A spray drone's tank and batteries hang from its legs by four of these, and a fifth carries the battery's isolating socket, so 1,000 are made a year. The leg is an 18 mm aluminium tube leaning 21 degrees from upright, its top inward, and the part may sit anywhere along it. From the point on the leg's axis at its mid-height, an upright M5 bolt comes from below, 30.7 mm inboard, and draws an 8 mm sleeve up against a level face 9 mm lower than that point. A 3 g landing pulls each bolt down with 115 N; the tank leaves 15 mm to either side of the bolt and 16 mm beyond it, and spray wets everything.

The height on the leg must be adjustable and the tube must not be drilled, so the part is a split collar with an arm. It is milled from 6061 block and anodised.

The collar is bored 18.1 mm, 23 mm outside and 18 mm high. On the side away from the tank it has a 1.5 mm slit and a cross hole for an M3 pinch screw, 15 mm from the leg's axis, where a driver can reach it.

The arm is 16 mm wide and 9 mm thick. The bolt's 115 N at 30.7 mm makes 3.5 N m, or 16 MPa in the arm. Its underside is cut 21 degrees off square to the bore, so that it lies level and the sleeve seats squarely. The M5 thread runs through the full 9 mm. The arm ends 7 to 11 mm past the bolt, inside the room that the tank leaves.

The model, in build123d:

```python
"""Tank lug. A collar on the leg (z), with an arm whose underside lies level on the tank."""

import math
from build123d import *

SLIDE = 0.1
SLIT = 1.5
CLEAR = {3: 3.4, 4: 4.5, 5: 5.5}
LEG_D = 18
LEG_LEAN = 21
SKID_X = 250
COLLAR_D, PINCH_X, PINCH_W, PINCH_END = 23, 15, 12, 19
LEG_BORE = LEG_D + SLIDE
LUG_S = 238
LUG_H = 18
LUG_W = 16
LUG_T = 9
LUG_DROP = 9
BOLT_X = 134
LUG_REACH = SKID_X - LUG_S * math.sin(math.radians(LEG_LEAN)) - BOLT_X
DOWN = (Align.CENTER, Align.CENTER, Align.MAX)


def drilled(d, depth):
    """A hole down from each current location."""
    Cylinder(d / 2, depth, align=DOWN, mode=Mode.SUBTRACT)


def inside_corners(sketch):
    """The vertices of an outline at which it turns inward."""
    face = sketch.face()
    probes = [Vector(0.3, 0).rotate(Axis.Z, a) for a in range(5, 360, 15)]
    return [v for v in face.outer_wire().vertices() if sum(face.is_inside(Vector(v) + p) for p in probes) > 13]


def collar_outline(way, reach=0, width=0):
    """In plan: a collar round a leg with its pinch lug toward way along x, and an arm of that reach the other way."""
    with BuildSketch(mode=Mode.PRIVATE) as outline:
        Circle(COLLAR_D / 2)
        with Locations((way * PINCH_END / 2, 0)):
            RectangleRounded(PINCH_END, PINCH_W, 1.5)
        if reach:
            with Locations((-way * reach / 2, 0)):
                RectangleRounded(reach, width, 4)
        fillet(inside_corners(outline.sketch_local), 3.2)
    return outline.sketch


LUG_FACE = Rot(0, LEG_LEAN, 0) * Pos(-LUG_REACH, 0, -LUG_DROP)  # level, at the bolt

plan = collar_outline(1, LUG_REACH + 8, LUG_W)
with BuildPart() as lug:
    extrude(Pos(0, 0, -LUG_H / 2) * plan, 2 * LUG_H)
    with BuildSketch(Plane.XZ):
        with Locations((0, -LUG_H / 2)):
            Rectangle(3 * PINCH_END, LUG_H, align=(Align.CENTER, Align.MIN))
        with Locations(Rot(0, 0, -LEG_LEAN) * Pos(0, -LUG_DROP)):
            Rectangle(2 * LUG_REACH, LUG_T, align=(Align.MAX, Align.MIN))
            Rectangle(4 * LUG_REACH, LUG_H, align=(Align.CENTER, Align.MAX), mode=Mode.SUBTRACT)
    extrude(amount=COLLAR_D, both=True, mode=Mode.INTERSECT)
    Hole(LEG_BORE / 2)
    Box(2 * PINCH_END, SLIT, 2 * LUG_H, align=(Align.MIN, Align.CENTER, Align.CENTER), mode=Mode.SUBTRACT)
    with Locations(Pos(PINCH_X, -PINCH_W / 2, 0) * Rot(90, 0, 0)):
        drilled(CLEAR[3], PINCH_W)
    with Locations(LUG_FACE * Pos(0, 0, LUG_T)):
        drilled(5, LUG_T)

result = lug.part
```
